Trolleys for yarn packages have a welded deck, and this part is its crossbar. There are eleven in a trolley and three trolleys in each cell, which makes 3,300 a year.

- Two side beams, square tubes of 50.8 mm, run along the deck. The clear gap between them is 758.4 mm.
- Four crossbars lie level with the beams, between the deck sheets. Seven lie 3 mm lower and carry the sheets.
- Castors are screwed up against some of the lower ones. The castor's plate is 50.8 mm below the sheet, and its screws leave 42 mm free to each side of the crossbar's centre line.
- A loaded trolley weighs 700 kg. On uneven floor two end castors can carry all of it, each in the middle of a crossbar.
- One part must serve every position. It is painted after welding.

The heaviest case is 3.5 kN from a castor in the middle of the span. With free ends that makes 3.5 x 0.758 / 4 = 0.66 kN m.

A square tube of 50.8 x 3 mm has a section modulus of 8.6 cm³, so the stress is 77 MPa. S235 yields at 235, which leaves a factor of three for bumps on the floor.

The section also suits every place. Its height fills the space between sheet and castor, so the castor bears on it directly. Its half width of 25.4 mm stays clear of the castor's screws. In the level positions it matches the side beams.

The tube is sawn square to 758.4 mm and fits between the beams, which close its ends. There are no holes and no right way round, so all eleven positions take the same piece. At 3,300 a year, one saw setting makes them all.

CAD program (CadQuery, mm):

```python
"""Deck bar."""

import cadquery as cq

POST = 50.8
POST_WALL = 3
DECK_SIZE = (1800, 860)

w = POST
h = POST
wall = POST_WALL
length = DECK_SIZE[1] - 2 * POST

result = (
    cq.Workplane("XY")
    .rect(w, h)
    .rect(w - 2 * wall, h - 2 * wall)
    .extrude(length / 2, both=True)
)
```
